- The skirt round a robot's base is made in two plastic halves, 3 mm thick. This piece joins them across each side seam, from inside, and keeps their faces level.
- Datum: the middle of the seam, 150 mm above the floor.
- Each half has one countersunk hole for an M3 screw, 8 mm from the seam.
- The skirt's inside is round there, about 247 mm in radius, and nothing stands near it.
- The skirt gets light knocks from feet and luggage. The seam is opened for service with the robot standing in a corridor, and nobody can reach behind it.
- Yearly need: 4,000.

Nobody can hold a nut behind the seam, so the tab carries the threads itself: two M3 holes 16 mm apart in 3 mm DC01, one diameter of thread each. It can stay on one half while the other comes off.

It remains flat. Over its 26 mm length the skirt curves away by only 13² / (2 × 247) = 0.34 mm, so the tab touches at its two ends and the screws pull the halves against them. Bending it to the radius would add a step and gain nothing. The length leaves 5 mm beyond each screw's centre, and 12 mm of width keeps it from twisting. Corners of 3 mm radius and tumbling take off the sharp edges. It is laser-cut, tapped and zinc-plated.

The model, in FreeCAD:

```python
"""Skirt tab. Joins the skirt halves across their seam.

Drawn lying flat: X runs across the seam, Y points up and Z outward to the skirt.
The origin is level with the datum, in the middle of the face that looks away from the skirt.
"""

import FreeCAD as App
import Part
from FreeCAD import Vector

SEAM_SCREW_Y = 8
HEAVY_T = 3
TAB_W = 28

part = Part.makeBox(TAB_W - 2, 12, HEAVY_T, Vector(-(TAB_W - 2) / 2, -6, 0))
corners = [e for e in part.Edges if abs(e.CenterOfMass.z - HEAVY_T / 2) < 1e-6]
part = part.makeFillet(3, corners)

holes = [Part.makeCylinder(3 / 2, HEAVY_T, Vector(side * SEAM_SCREW_Y, 0, 0)) for side in (1, -1)]
part = part.cut(holes)

result = part
Part.show(result)
```
